Design the joint between a 23 kg drone's frame and one landing leg. Four per craft, 240 a year.

Datum: the point where the leg's axis meets the underside of the level floor plate; x outboard, y along the craft, mm.
- The leg is a 32 x 0.8 tube, 30° from the vertical, going down and out. Its upper end is 21.8 along the axis from the datum.
- M4 holes in the plate at (−10, ±25) and (10.4, ±25); 3 mm dowels at (0, ±25).
- The belly shell's opening, 54 x 64, is centred at x = 3.5, 10 to 11.5 below the plate. The part goes in through it from below.
- A foam seal closes round the part from 11.5 to 13.5 below the plate and needs flat sides.

A hard landing pushes up with 293 N at a skid 249 outboard. Legs must be replaceable.

The landing load tips the socket about its outer edge with 293 × (249 − 22) = 66.5 N m. If the two inner screws, 32 mm from that edge, take it all, each pulls about 1.04 kN, which suits M4.

I mill it from 6061-T6, because the level flange and the 30° bore must agree. The flange has 7 mm ears and measures 44 x 62 mm, so it passes the belly's opening. Two press-fit holes take the dowels.

Below the ears the body is 38 mm square to 27 mm along the leg, just past the foam seal. It then becomes a 36 mm round sleeve to save weight. The 32.2 mm bore takes in 72 mm of the leg and ends at a 30 mm shoulder that stops it. One M4 cross bolt, 80 mm down the axis, holds the leg; flats 34.6 mm apart seat its head and nut.

The model, in CadQuery:

```python
"""Strut socket. The strut leaves along -z; the flange lies on SOCKET_FACE."""

import math
import cadquery as cq

ARM_Z = 484
CLEAR = {2: 2.4, 2.5: 2.9, 3: 3.4, 4: 4.5}  # clearance holes
LEAD_IN = 0.5
PRESS = 0.02
DOWEL_D = 3
PLATE_T, FRAME_GAP = 2, 40
FLOOR_TOP = ARM_Z - FRAME_GAP / 2
FLOOR_Z = FLOOR_TOP - PLATE_T
SKID_X = 344
SOLE_D = 13
SOLE_DROP = 23.5
SKID_Z = SOLE_DROP + SOLE_D / 2
STRUT_Y = 130
STRUT_LEAN = 30
STRUT_D = 32
STRUT_L = 451
TEE_SHOULDER = 26
LEG_L = (FLOOR_Z - SKID_Z) / math.cos(math.radians(STRUT_LEAN))
SOCKET_X = SKID_X - LEG_L * math.sin(math.radians(STRUT_LEAN))
SOCKET_SEAT = LEG_L - TEE_SHOULDER - STRUT_L
SOCKET_W, SOCKET_BODY, SOCKET_L, SOCKET_D, SOCKET_BORE, SOCKET_HOLLOW = 38, 27, 94, 36, STRUT_D + 0.2, 30
SOCKET_EARS, SOCKET_EAR_T, SOCKET_SCREW_Y = 62, 7, 25
SOCKET_SCREWS_X = (-10, STRUT_Y - SOCKET_SCREW_Y - SOCKET_X)  # the second value puts one screw under a rotor arm, which runs out above the plate at 45° from the craft's centre
SOCKET_BOLT, SOCKET_SPOT_D, SOCKET_SPOT_W = 80, 10, 34.6
SIDES = (1, -1)


def pair(x, y):
    return [(x, y), (-x, -y)]


LEAN = math.radians(STRUT_LEAN)
SOCKET_FACE = cq.Plane(
    origin=(0, 0, 0),
    xDir=(math.cos(LEAN), 0, -math.sin(LEAN)),
    normal=(math.sin(LEAN), 0, math.cos(LEAN)),
)

rise = SOCKET_W / 2 * math.tan(LEAN)
socket = (
    cq.Workplane("XZ")
    .polyline([(-SOCKET_W / 2, -SOCKET_BODY), (SOCKET_W / 2, -SOCKET_BODY), (SOCKET_W / 2, -rise), (-SOCKET_W / 2, rise)])
    .close()
    .extrude(SOCKET_EARS / 2, both=True)
)
under_ears = (
    cq.Workplane(SOCKET_FACE)
    .workplane(offset=-SOCKET_EAR_T)
    .pushPoints(pair(0, (SOCKET_W + SOCKET_EARS) / 2))
    .rect(2 * SOCKET_W, SOCKET_EARS)
    .extrude(-SOCKET_W)
)
tube = cq.Workplane("XY", origin=(0, 0, -SOCKET_L)).circle(SOCKET_D / 2).extrude(SOCKET_L - SOCKET_BODY)
bore = (
    cq.Workplane("XZ")
    .polyline([
        (0, -SOCKET_L),
        (SOCKET_BORE / 2 + LEAD_IN, -SOCKET_L),
        (SOCKET_BORE / 2, LEAD_IN - SOCKET_L),
        (SOCKET_BORE / 2, -SOCKET_SEAT),
        (SOCKET_HOLLOW / 2, -SOCKET_SEAT),
        (SOCKET_HOLLOW / 2, SOCKET_BODY),
        (0, SOCKET_BODY),
    ])
    .close()
    .revolve(360, (0, 0, 0), (0, 1, 0))
)
socket = socket.cut(under_ears).union(tube).cut(bore)

screws = (
    cq.Workplane(SOCKET_FACE)
    .pushPoints([(x, side * SOCKET_SCREW_Y) for x in SOCKET_SCREWS_X for side in SIDES])
    .circle(CLEAR[4] / 2)
    .extrude(1.5 * SOCKET_EAR_T, both=True)
)
dowels = (
    cq.Workplane(SOCKET_FACE)
    .pushPoints(pair(0, SOCKET_SCREW_Y))
    .circle((DOWEL_D - PRESS) / 2)
    .extrude(1.5 * SOCKET_EAR_T, both=True)
)
socket = socket.cut(screws).cut(dowels)

# cross bolt, with spot faces
bolt = cq.Workplane("XZ", origin=(0, 0, -SOCKET_BOLT))
socket = socket.cut(bolt.circle(CLEAR[4] / 2).extrude(SOCKET_D, both=True))
for side in SIDES:
    spot = bolt.workplane(offset=side * SOCKET_SPOT_W / 2).circle(SOCKET_SPOT_D / 2).extrude(side * SOCKET_D)
    socket = socket.cut(spot)

result = socket
```
